The coloured outer cover of a robotic mower hides chassis and wheels, bears 100 N from a leaning hand and frames a separate top panel, in sun, rain and hose water. From the ground under the drive axle (x sideways, y rearwards), it rests on eight chassis towers with 4.2 mm screws from below, at x ±58, y -389, z 173 and at x ±153, y -270, -125 and 100, z 190, 200 and 205. The panel takes 2.9 mm screws from below at x ±38, ±124, ±131 and ±120, y -381, -288, -170 and -100, z 191, 202, 207 and 210, and a pod under it two more at x ±79, y 0, z 213.4. The wheels fill x 166 to 210 up to z 220, and a bumper that moves 9 mm back reaches z 146 at the nose; 30,000 a year.

ASA keeps its colour in the sun, so the shell is coloured through and needs no paint. Only moulding gives this form its bosses, and the volume pays for the tool.

The wall is 3 mm throughout. The rim runs at 148 mm across the nose, 2 mm above the bumper, so the bumper slides back beneath it. Over the wheels it rises into arches whose edge peaks at 230 mm outside and 229 mm inside, 9 mm above the tyres.

Eight bosses, 8.7 mm across at the foot, stand on the chassis towers. Even if one takes the whole 100 N, it sees 100 / 50 = 2 MPa. The screws enter from below, so none shows.

The top is open, with a sunk seat round the opening, 12 mm below the ridge at the nose. The panel drops into it, and ten pads with spot faces below take its screws and the pod's. The opening also lets the tool's two halves meet there.

The model, in build123d:

```python
"""Shell."""

import functools
import math
from build123d import *

WALL = 3  # all large mouldings
SHELL_ROWS = [
    (40, (0, -423, 148), (0, -422, 156), (0, -418, 160), (0, -410, 196), (0, -398, 201)),
    (40, (72, -421, 148), (72, -420, 156), (71, -416, 160), (68, -408, 196), (46, -397, 201)),
    (26, (134, -406, 149), (133, -405, 157), (130, -402, 161), (125, -398, 195), (92, -391, 200)),
    (22, (160, -357, 149), (159, -357, 158), (155, -355, 162), (143, -353, 201), (118, -352, 206)),
    (20, (179, -314, 149), (178, -314, 159), (173, -312, 164), (156, -306, 205), (137, -304, 211)),
    (40, (184, -235, 154), (183, -235, 166), (176, -235, 172), (165, -228, 208), (145, -228, 215)),
    (20, (188, -160, 158), (187, -165, 174), (179, -165, 181), (166, -165, 211), (145, -165, 217)),
    (10, (192, -131, 159), (188, -134, 177), (180, -131, 186), (167, -128, 215), (145, -132, 221)),
    (3, (204, -109, 160), (194, -123, 187), (181, -113, 199), (169, -108, 222), (146, -111, 228)),
    (30, (208, -94, 189), (198, -107, 211), (181, -93, 224), (172, -88, 234), (147, -86, 239)),
    (30, (211, -52, 222), (199, -61, 241), (185, -58, 245), (175, -56, 248), (148, -54, 252)),
    (30, (212, 0, 233), (199, 0, 254), (186, 0, 257), (175, 0, 259), (148, 0, 262)),
    (30, (212, 52, 222), (199, 60, 241), (186, 60, 245), (175, 59, 247), (148, 57, 253)),
    (30, (212, 95, 189), (199, 110, 203), (186, 111, 208), (175, 109, 213), (148, 103, 233)),
    (4, (211, 118, 141), (199, 134, 165), (187, 134, 172), (174, 130, 188), (146, 124, 208)),
    (12, (198, 152, 148), (194, 150, 158), (184, 146, 164), (168, 140, 184), (138, 130, 203)),
    (40, (120, 159, 148), (120, 158, 157), (118, 154, 161), (112, 146, 194), (100, 132, 204)),
    (40, (0, 161, 148), (0, 160.9, 157), (0, 156, 161), (0, 148, 196), (0, 134, 205)),
]
SEAT_ROWS = [
    ((0, -397, 189), (0, -374, 190)), ((46, -396, 189), (38, -373, 190)), ((91, -390, 188), (78, -369, 190)),
    ((117, -352, 194), (98, -340, 195)), ((136, -304, 199), (114, -298, 200)), ((144, -228, 203), (122, -228, 204)),
    ((144, -165, 205), (121, -165, 206)), ((143, -132, 206), (118, -132, 207)), ((142, -111, 207), (112, -111, 208)),
    ((138, -86, 209), (100, -88, 210)), ((135, -52, 212), (84, -62, 212)), ((134, 0, 212), (72, -20, 212)),
    ((134, 50, 212), (72, 20, 212)), ((133, 90, 212), (71, 36, 212)), ((130, 110, 209), (67, 43, 212)),
    ((122, 116, 208), (61, 46, 212)), ((90, 118, 209), (45, 47, 212)), ((0, 120, 210), (0, 47, 212)),
]
PILOT = 3.3
BOSS = 9
SMALL_CLEAR = 3.2
LEAST = 0.55
SHELL_SCREWS = [(58, -389, 173), (153, -270, 190), (153, -125, 200), (153, 100, 205)]  # z: top of the chassis tower
PANEL_SCREWS = [(38, -381, 191), (124, -288, 202), (131, -170, 207), (120, -100, 210)]  # z: top of the shell's pad
POD_FOOT = (79, 0, 213.4)
CUT = Mode.SUBTRACT


def tan(degrees):
    return math.tan(math.radians(degrees))


def both(*points):
    """The points and their mirror images on the other side."""
    return [(side * p[0], *p[1:]) for p in points for side in (1, -1)]


def flow(corners, blends, lead=None):
    """Points on a half outline from nose to tail, its corners blended. Lines with the same lead match point for point."""
    whole = lambda pts: [Vector(-pts[1][0], *pts[1][1:]), *map(Vector, pts), Vector(-pts[-2][0], *pts[-2][1:])]
    p, q, out = whole(corners), whole(lead or corners), []
    share = lambda k, j: min(blends[k - 1] / (q[j] - q[k]).length, 0.5)
    for k in range(1, len(p) - 1):
        a, b = (p[k] + (p[j] - p[k]) * share(k, j) for j in (k - 1, k + 1))
        bend = [a * (1 - t) ** 2 + p[k] * (2 * t * (1 - t)) + b * t * t for t in (0, 0.25, 0.5, 0.75, 1)]
        if k == len(p) - 2:
            return out + bend[:3]
        out += bend[2 * (k == 1):4]
        rest = (1 - share(k, k + 1) - share(k + 1, k)) * (q[k + 1] - q[k]).length
        steps = math.ceil(rest / 14) if rest > 2 else 0
        end = p[k + 1] + (p[k] - p[k + 1]) * share(k + 1, k)
        out += [b + (end - b) * (i / steps) for i in range(steps)]


def heading(line, i):
    if i in (0, len(line) - 1):
        return Vector(1 if i == 0 else -1, 0, 0)
    return ((line[i + 1] - line[i]).normalized() + (line[i] - line[i - 1]).normalized()).normalized()


def moved(line, out=0.0, up=0.0):
    """The line set outward in plan, and raised."""
    return [p + heading(line, i).cross(Vector(0, 0, 1)).normalized() * out + Vector(0, 0, up) for i, p in enumerate(line)]


def level(line, z, size=1.0, about=(0, -140)):
    """The line laid flat at z, and scaled in plan."""
    return [Vector(p.X * size, about[1] + (p.Y - about[1]) * size, z) for p in line]


def inside(lines, wall):
    """The same lines on the inner face of a wall."""
    out = [[] for _ in lines]
    for i in range(len(lines[0])):
        normals = [(heading(a, i) + heading(b, i)).cross(b[i] - a[i]).normalized() for a, b in zip(lines, lines[1:])]
        for k, line in enumerate(lines):
            m, n = normals[max(k - 1, 0)], normals[min(k, len(normals) - 1)]
            out[k].append(line[i] - (m + n) * (wall / (1 + m.dot(n))))
    return out


def softened(lines, radii):
    """The lines with each crease between the first and the last rounded off."""
    out = [lines[0]]
    for before, line, after, r in zip(lines, lines[1:], lines[2:], radii):
        a, b = ([p + (q - p) * (0.45 * math.tanh(r / 0.45 / (q - p).length)) for p, q in zip(line, other)] for other in (before, after))
        out += [a, [(u + p * 2 + v) / 4 for u, p, v in zip(a, line, b)], b]
    return out + [lines[-1]]


def skin(lines, lead, closed=False):
    """A solid lofted through half outlines and their mirror images; the first and last lie flat, unless it closes on itself."""
    steps = [0.0]
    for a, b in zip(lead, lead[1:]):
        steps.append(steps[-1] + (b - a).length)
    cuts = [*range(0, len(lead) - 6, 12), len(lead) - 1]
    rings = []
    for line in lines:
        line = [Vector(0, line[0].Y, line[0].Z), *line[1:-1], Vector(0, line[-1].Y, line[-1].Z)]
        ends = [Vector((line[1] - line[0]).length / steps[1], 0, 0), Vector(-(line[-1] - line[-2]).length / (steps[-1] - steps[-2]), 0, 0)]
        curve = Edge.make_spline(line, ends, parameters=steps, scale=False).geom_adaptor()
        ways = [Vector(curve.DN(steps[k], 1)) for k in cuts]
        left, right = [], []
        for a, b, u, v in zip(cuts, cuts[1:], ways, ways[1:]):
            left.append(Edge.make_spline(line[a:b + 1], [u, v], parameters=steps[a:b + 1], scale=False))
            right.insert(0, Edge.make_spline([Vector(-p.X, p.Y, p.Z) for p in line[a:b + 1][::-1]], [Vector(w.X, -w.Y, -w.Z) for w in (v, u)], parameters=[steps[b] - s for s in steps[a:b + 1][::-1]], scale=False))
        rings.append(left + right)
    faces = [Face.make_surface_from_curves(a, b) for one, other in zip(rings, rings[1:] + rings[:closed]) for a, b in zip(one, other)]
    return Solid(Shell(faces if closed else faces + [Face(Wire(rings[0])), Face(Wire(rings[-1]))]))


def peg(d, z0, z1, at=(0, 0), draft=1.0):
    """A round boss or core pin of diameter d at z0, which narrows by its draft toward z1."""
    plane = Plane((*at, z0), z_dir=(0, 0, z1 - z0))
    high = abs(z1 - z0)
    return Solid.make_cone(d / 2, d / 2 - high * tan(draft), high, plane) if draft else Solid.make_cylinder(d / 2, high, plane)


@functools.cache
def shell_lines():
    """The character lines, and the outer, middle and inner face of the wall from the rim to the edge of the opening."""
    blends, *lines = zip(*SHELL_ROWS)
    lines = [flow(line, blends, lines[0]) for line in (*lines, *zip(*SEAT_ROWS))]
    inner = inside(lines, WALL)
    inner[-1] = moved(lines[-1], -0.3, -WALL)
    return lines, softened(lines, (2.5, 2.5, 3, 1.2, 2)), inside(lines, WALL / 2), softened(inner, (1.5, 3, 2, 2, 3))


@functools.cache
def shell_fixings():
    """Bosses for the chassis towers, with their pilots; pads for the screws of panel and pod, their spot faces and holes."""
    lines, _, middle, _ = shell_lines()
    under = skin([level(middle[0], 120), *middle, level(middle[-1], 185, 0.8)], lines[0])
    bosses = [(peg(BOSS + 0.6, z + 45, z, (x, y), 0.6) - peg(PILOT + 0.1, z, z + 45, (x, y), LEAST)) & under for x, y, z in both(*SHELL_SCREWS)]
    places = [((x, y), z) for x, y, z in both(*PANEL_SCREWS, POD_FOOT)]
    return bosses, [peg(10, z - 2.6, z, at, 5) for at, z in places], [peg(8, z - 6, z - 3.4, at, 5) for at, z in places], [peg(SMALL_CLEAR, z - 3.4, z + 1, at, 0) for at, z in places]


lines, outer, _, inner = shell_lines()
bosses, pads, spot_faces, holes = shell_fixings()
with BuildPart() as shell:
    add(skin(outer + inner[::-1], lines[0], closed=True))
    add(bosses + pads)
    add(spot_faces + holes, mode=CUT)

result = shell.part
```
